This is the visible shell of a window robot, 100,000 a year. Datum: glass z = 0, fan axis x = y = 0, mm.

- Stands on the chassis at z 28, over a 279.5 x 135.5 stadium lip, 2.5 high.
- Six 2.9 screws from below at (±41, ±114.5), (±58, 0), seats at z 36.
- Clears the fan hood: 68.4 across, top z 75.3. Its air leaves toward +x and -x through windows, 28 wide at z 58.3 and 45 at the top; the cover may enter these. Total height under 90.
- 3 mm lamps at x 0, ±11.2, y 90, tips z 63.4; infrared receiver at (0, 73). A dark window covers the receiver, and the lamps stand through three 3.6 mm holes in it.
- Button sleeve 13.8 across at (0, -84.7), its board's top at z 52.3 with 2.2 screws 26 apart.
- Power socket M8 with flats 7.1 apart at (0, -102.4), nut face z 61.
- 4 mm rope leaves upward at (0, -131.5) from a neck ending at z 42.8.
- Carries a 32 mm reseller's badge, a 35.5 x 12 label at the socket end and, in the step above the label, a 29 x 6 louvre that lets warm air out.
- Flame class V-0; gloss finish.

A gloss shell with this many openings is an injection moulding, in ABS V0 for the flame class. The wall is 2 mm. I shape it so that the tool opens straight up and down: the cavity forms the outside and the rope's slot, and the core forms the room and every other opening.

- **Crown:** it is arched both ways and rises to nearly z 81, clear of the hood.
- **Sides:** a scoop on each side gives a steep wall that leans 22°. A slot about 92 mm long in it takes the exhaust vent, and the lean lets the core draw.
- **Ends:** sunk panels bring the surface down to the lamps, and to a level seat at z 61 for button and socket. The socket's hole has two flats, so tightening the nut can't turn it.
- **Badge:** it lies in its own round recess, so another name needs no new cover tool.
- **Rope:** the slot's lower edge is rounded to 3 mm like a sheave, to spare the rope.
- **Screws:** six bosses, about 6 mm across, hang down to z 36.

The model, in FreeCAD:

```python
"""Top cover."""

import FreeCAD as App
import Part
from FreeCAD import Vector
import math

WALL = 2.0
DISC_Y = 73.5  # each disc axis from the fan axis
PILOT = 2.3
BOSS = 6.4
SMALL_PILOT = 1.7
SMALL_BOSS = 5.0
Z_SEAM = 28.0
RIM = [(69.0, 141.0, Z_SEAM), (68.8, 140.8, 35.0), (67.2, 139.6, 42.0), (60.5, 135.0, 50.0), (30.0, 92.0, 82.5)]  # half width, half length, height
Z_CROWN, CROWN_ALONG, CROWN_ACROSS = 81.0, 345.0, 150.0  # the crown's height and its two radii
WAIST_X, SCOOP_R, Z_SCOOP, SCOOP_LEAN, SCOOP_FALL, SCOOP_BLEND = 33.0, 225.0, 61.5, 22.0, 11.0, 2.5
PANEL_Y, Z_PANEL, PANEL_TILT, PANEL_HALF, PANEL_FLARE, PANEL_LEAN = 61.0, 66.3, 7.5, 18.5, 16.0, 25.0
HOLE_D, HOLE_ROWS = 1.8, [(46.0, 15, 5.4), (42.0, 14, 6.0)]  # radius about the disc axis, count, degrees apart
VENT_HALF = 45.5
Z_VENT_END = 70.3
Z_VENT_TOP = 74.3
PANEL_BLEND = 1.2
LOUVRE_W, LOUVRE_H = 29.0, 6.0
WINDOW_FROM, WINDOW_CORNER, WINDOW_TO, WINDOW_NEAR, WINDOW_FAR = 3.5, 40.5, 46.0, 15.8, 26.0  # along and across its panel
WINDOW_SINK = 1.0
LAMP_Y, LAMP_PITCH, EYE_Y = 90.0, 11.2, 73.0
BADGE_D = 32.0
Z_BADGE = 79.6
Z_SEAT, SEAT_D, BUTTON_Y, SOCKET_Y = 61.0, 19.0, -84.7, -102.4
SLEEVE_D = 13.8
SOCKET_THREAD = 8.0
SOCKET_FLATS = 7.1
NOTCH_D, NOTCH_Y, Z_NOTCH = 12.0, 141.0, 39.0
ROPE_Y, ROPE_D = -131.5, 4.0
ROPE_SLOT, ROPE_BEND, Z_FAIRLEAD = ROPE_D + 1.4, 3.0, 43.0  # the rope's way through the cover, and the radius that it is pulled over
GUSSET_Y = 14.0
LIP_H = 2.5
Z_PILLAR = 36.0
PILLARS = [(s * x, y) for s in (1, -1) for x, y in ((41.0, 114.5), (58.0, 0.0), (41.0, -114.5))]
BOARD_T = 1.6
KEY_PITCH = 26.0
Z_KEY = 50.7
KEY_POSTS = [(s * KEY_PITCH / 2, BUTTON_Y) for s in (1, -1)]
X_AXIS, Z_AXIS = Vector(1, 0, 0), Vector(0, 0, 1)


def sin(degrees):
    return math.sin(math.radians(degrees))


def cos(degrees):
    return math.cos(math.radians(degrees))


def tan(degrees):
    return math.tan(math.radians(degrees))


def both(shape):
    """The shape at the lamp end and at the socket end."""
    return [shape, shape.rotated(Vector(0, 0, 0), Z_AXIS, 180)]


def at(places, shape):
    """Copies of the shape at places (x, y)."""
    return [shape.translated(Vector(x, y, 0)) for x, y in places]


def peg(d, root, tip, draft=1.0):
    """A boss or a cored hole along z: d across at its root, drafted toward its tip."""
    high = abs(tip - root)
    return Part.makeCone(d / 2, d / 2 - high * tan(draft), high, Vector(0, 0, root), Vector(0, 0, tip - root))


def rib(x, y, root, tip, draft=0.6):
    """A rib along z, x by y at its root."""
    wires = []
    for z, inset in ((root, 0), (tip, abs(tip - root) * tan(draft))):
        a, b = x / 2 - inset, y / 2 - inset
        wires.append(Part.makePolygon([Vector(-a, -b, z), Vector(a, -b, z), Vector(a, b, z), Vector(-a, b, z), Vector(-a, -b, z)]))
    return Part.makeLoft(wires, True, True)


def outline(corners, r, z, crest=None):
    """A wire with corners of radius r, each given as (centre x, centre y, from angle, to angle); it closes straight or over a crest."""
    def point(x, y, angle):
        return Vector(x + r * cos(angle), y + r * sin(angle), z)

    edges = []
    for i, (x, y, a, b) in enumerate(corners):
        edges.append(Part.Arc(point(x, y, a), point(x, y, (a + b) / 2), point(x, y, b)).toShape())
        following = corners[(i + 1) % len(corners)]
        start, end = point(x, y, b), point(*following[:3])
        if crest is not None and i == len(corners) - 1:
            edges.append(Part.Arc(start, Vector(0, crest, z), end).toShape())
        else:
            edges.append(Part.LineSegment(start, end).toShape())
    return Part.Wire(edges)


def slot(y1, y2, r, z):
    """A slot's wire along y, its ends centred on y1 < y2."""
    return outline([(0, y1, 180, 360), (0, y2, 0, 180)], r, z)


PANEL = App.Placement(Vector(0, PANEL_Y, Z_PANEL), App.Rotation(X_AXIS, -PANEL_TILT))  # the sunk panel at the lamp end
LAMPS = [(k * LAMP_PITCH, LAMP_Y) for k in (-1, 0, 1)]
Z_LAMP = Z_PANEL - (LAMP_Y - PANEL_Y) * tan(PANEL_TILT) + 0.9  # the lamps' tips


def rim(t):
    """The cover's banded rim as a solid, t inside its outer face."""
    leans = [math.atan2(a[0] - b[0], b[2] - a[2]) for a, b in zip(RIM, RIM[1:])]
    wires = []
    for (w, l, z), below, above in zip(RIM, [-leans[0], *leans], [*leans, leans[-1]]):
        mitre, lean = t / math.cos((above - below) / 2), (above + below) / 2
        inset, drop = mitre * math.cos(lean), t if z == Z_SEAM else mitre * math.sin(lean)
        wires.append(slot(w - l, l - w, w - inset, z - drop))
    return Part.makeLoft(wires, True, True)


def scoop(*points):
    """The points (x, z), swept along the right-hand scoop's arc."""
    centre = Vector(WAIST_X + SCOOP_R, 0, 0)
    section = Part.Face(Part.makePolygon([Vector(x, 0, z) for x, z in (*points, points[0])]))
    return section.rotated(centre, Z_AXIS, -40).revolve(centre, Z_AXIS, 80)


def waist(z, t=0.0):
    """A point (x, z), t behind the scoop's steep wall."""
    return WAIST_X - t / cos(SCOOP_LEAN) - (z - Z_SCOOP) * tan(SCOOP_LEAN), z


def window_outline(grow, z):
    r = 2
    lean = math.degrees(math.atan2(WINDOW_FAR - WINDOW_NEAR, WINDOW_CORNER - WINDOW_FROM))
    rise = WINDOW_TO - WINDOW_CORNER
    arch = (WINDOW_FAR**2 + rise**2) / (2 * rise)
    middle = WINDOW_TO - arch
    # centres of the near and the far corners
    x, y = WINDOW_NEAR - r * (1 - sin(lean)) / cos(lean), WINDOW_FROM + r
    along = x * sin(lean) + (y - middle) * cos(lean)
    side = math.sqrt(along**2 - x**2 - (y - middle)**2 + (arch - r)**2) - along
    u, v = x + side * sin(lean), y + side * cos(lean)
    end = math.degrees(math.atan2(v - middle, u))
    corners = [(-u, v, 180 - end, 180 + lean), (-x, y, 180 + lean, 270), (x, y, 270, 360 - lean), (u, v, 360 - lean, 360 + end)]
    return outline(corners, r + grow, z, WINDOW_TO + grow)


def fairlead():
    """The rope's slot in the rim; its floor is round both ways, like a sheave's groove."""
    groove = ROPE_SLOT / 2 + 0.3
    way = Part.makeLoft([slot(ROPE_Y - 6, ROPE_Y, ROPE_SLOT / 2, Z_FAIRLEAD),
                         slot(ROPE_Y - 6, ROPE_Y, ROPE_SLOT / 2 + 12 * tan(1), Z_FAIRLEAD + 12)], True, True)
    centre = Vector(0, ROPE_Y - ROPE_SLOT / 2 - ROPE_BEND, Z_FAIRLEAD)
    sheave = Part.makeCylinder(ROPE_BEND + groove, 2 * ROPE_SLOT, centre - X_AXIS * ROPE_SLOT, X_AXIS)
    sheave = sheave.cut(Part.makeTorus(ROPE_BEND + groove, groove, centre, X_AXIS))
    return way.cut(sheave)


def skin(t=0.0):
    """The cover as one solid, t inside its outer face."""
    # crown, arched both ways
    half = 75.0
    sag = half**2 / (2 * (CROWN_ACROSS - t))
    edge = Z_CROWN - t - sag
    arch = Part.BezierCurve()
    arch.setPoles([Vector(-half, 0, edge), Vector(0, 0, edge + 2 * sag), Vector(half, 0, edge)])
    sides = Part.makePolygon([Vector(half, 0, edge), Vector(half, 0, 0), Vector(-half, 0, 0), Vector(-half, 0, edge)])
    section = Part.Face(Part.Wire([arch.toShape()] + sides.Edges))
    spine = Vector(0, 0, Z_CROWN - CROWN_ALONG)
    body = section.rotated(spine, X_AXIS, -32).revolve(spine, X_AXIS, 64)
    # waist: a steep wall and a falling floor on each side
    body = body.cut(both(scoop(waist(-15, t), (150, -15), (150, 95), waist(95, t)))).removeSplitter()
    if t == 0:
        body = body.makeFillet(SCOOP_BLEND, sorted(body.Edges, key=lambda e: e.CenterOfMass.z)[-2:])

    def floor(x):
        return x, Z_SCOOP - t / cos(SCOOP_FALL) - (x - WAIST_X) * tan(SCOOP_FALL)

    body = body.fuse(both(scoop((WAIST_X - 6, 10), (80, 10), floor(80), floor(WAIST_X - t - 1), (WAIST_X - 6, Z_SCOOP - t - 3)))).removeSplitter()
    body = body.common(rim(t)).removeSplitter()
    # sunk panels at both ends
    deep, reach = 14.0, 85.0
    r = 2 + t * tan(45 - PANEL_LEAN / 2)
    near = PANEL_HALF - 2 * tan(45 - PANEL_FLARE / 2)
    far = near + (reach - 2) * tan(PANEL_FLARE)
    corners = [(-near, 2, 180 + PANEL_FLARE, 270), (near, 2, 270, 360 - PANEL_FLARE),
               (far, reach, -PANEL_FLARE, 90), (-far, reach, 90, 180 + PANEL_FLARE)]
    panel = Part.makeLoft([outline(corners, r, -t), outline(corners, r + deep * tan(PANEL_LEAN), deep - t)], True, True)
    body = body.cut(both(panel.transformed(PANEL.toMatrix()))).removeSplitter()
    if t == 0:  # their brows are blended
        brows = [e for e in body.Edges
                 if abs(e.CenterOfMass.x) < 1
                 and PANEL_Y - 10 < abs(e.CenterOfMass.y) < PANEL_Y
                 and e.CenterOfMass.z > Z_PANEL + 5]
        body = body.makeFillet(PANEL_BLEND, brows)
    # level seat of button and socket, recesses of window and badge, a notch in the lamp end's rim, and the rope's fairlead at the socket end
    z = Z_SEAT - t
    body = body.fuse(Part.makeLoft([slot(SOCKET_Y, BUTTON_Y, SEAT_D / 2 - t, z),
                                    slot(SOCKET_Y, BUTTON_Y, SEAT_D / 2 - t + 4 * tan(10), z - 4)], True, True)).removeSplitter()
    body = body.cut(Part.makeLoft([slot(SOCKET_Y, BUTTON_Y, SEAT_D / 2 + t, z),
                                   slot(SOCKET_Y, BUTTON_Y, SEAT_D / 2 + t + 6 * tan(10), z + 6)], True, True))
    window = Part.makeLoft([window_outline(0.1 + t, -WINDOW_SINK - t),
                            window_outline(0.1 + t + 3 * tan(10), 3 - WINDOW_SINK - t)], True, True)
    body = body.cut(window.transformed(PANEL.toMatrix()))
    body = body.cut(peg(BADGE_D + 0.3 + 2 * t, Z_BADGE - t, Z_CROWN + 1, -2))
    body = body.cut(peg(NOTCH_D - 4 + 2 * t, Z_NOTCH - t, Z_NOTCH + 20, -12).translated(Vector(0, NOTCH_Y, 0)))
    if t == 0:
        body = body.cut(fairlead())
    return body.removeSplitter()


def openings():
    """The two side slots and the slot above the label, as the core forms them from below."""
    foot, head = VENT_HALF + 0.6, VENT_HALF - 0.6
    sides = Part.makePolygon([Vector(20, -head, Z_VENT_END), Vector(20, -foot, Z_SCOOP - 4),
                              Vector(20, foot, Z_SCOOP - 4), Vector(20, head, Z_VENT_END)])
    top = Part.Arc(Vector(20, head, Z_VENT_END), Vector(20, 0, Z_VENT_TOP), Vector(20, -head, Z_VENT_END)).toShape()
    side = Part.Face(Part.Wire(sides.Edges + [top])).extrude(Vector(25, 0, 0))
    side = side.makeFillet(1.5, [e for e in side.Edges if abs(e.CenterOfMass.z - Z_VENT_END) < 0.01])
    side = side.cut(scoop((WAIST_X + 0.3, 50), (60, 50), (60, 90), (WAIST_X + 0.3, 90)))
    rear = rib(LOUVRE_W + 0.7, 7, Z_PANEL - 5, Z_PANEL + LOUVRE_H, 1).translated(Vector(0, -PANEL_Y + 3.2, 0))
    return [*both(side), rear]


def cover_room():
    """The room under the cover, less the bosses, tubes and ribs that hang in it."""
    # rebate for the chassis' lip
    w, l, _ = RIM[0]
    r, high = w - (WALL + 0.1) / 2, LIP_H + 1.3
    rebate = Part.makeLoft([slot(w - l, l - w, r, Z_SEAM - 1),
                            slot(w - l, l - w, r - high * tan(1.5), Z_SEAM - 1 + high)], True, True)
    room = skin(WALL).fuse(rebate).removeSplitter()
    return room.cut([
        *at(PILLARS, peg(BOSS, Z_PILLAR + 20, Z_PILLAR, 0.7)),
        *at(KEY_POSTS, peg(SMALL_BOSS, Z_SEAT + 3, Z_KEY + BOARD_T)),
        *at(LAMPS, peg(7.2, Z_LAMP, Z_LAMP - 8)),
        *at([(0, ROPE_Y)], peg(ROPE_SLOT + 6, 56, Z_FAIRLEAD)),
        *at([(sx * 64, sy * GUSSET_Y) for sx in (1, -1) for sy in (1, -1)], rib(9, 1.5, 52, Z_SEAM + 6)),
    ])


def cover_holes():
    """All that the core pierces or bores from below."""
    z, high = Z_SEAT - 6, 9
    pierced = []
    for r, count, pitch in HOLE_ROWS:  # two rows at each end
        for i in range(count):
            angle = 90 + pitch * (i - (count - 1) / 2)
            pierced += both(Part.makeCylinder(HOLE_D / 2, high, Vector(r * cos(angle), DISC_Y + r * sin(angle), z)))
    pierced.append(Part.makeCylinder(SLEEVE_D / 2 + 0.1, high, Vector(0, BUTTON_Y, z)))
    flats = SOCKET_FLATS + 0.15
    flatted = Part.makeCylinder(SOCKET_THREAD / 2 + 0.1, high, Vector(0, SOCKET_Y, z))
    pierced.append(flatted.common(Part.makeBox(flats, 2 * SOCKET_THREAD, high, Vector(-flats / 2, SOCKET_Y - SOCKET_THREAD, z))))
    return [*openings(), *pierced,
            *at(LAMPS, peg(4.6, Z_LAMP - 9, Z_LAMP)),  # light tubes
            *at([(0, EYE_Y)], rib(16, 11, Z_PANEL - 8, Z_PANEL + 1, 1)),  # the infrared receiver's view
            *at(PILLARS, peg(PILOT + 0.1, Z_PILLAR - 1, Z_PILLAR + 13, 0.5)),
            *at(KEY_POSTS, peg(SMALL_PILOT + 0.1, Z_KEY, Z_SEAT, 0.5))]


result = skin().cut(cover_room()).cut(cover_holes()).removeSplitter()
Part.show(result)
```
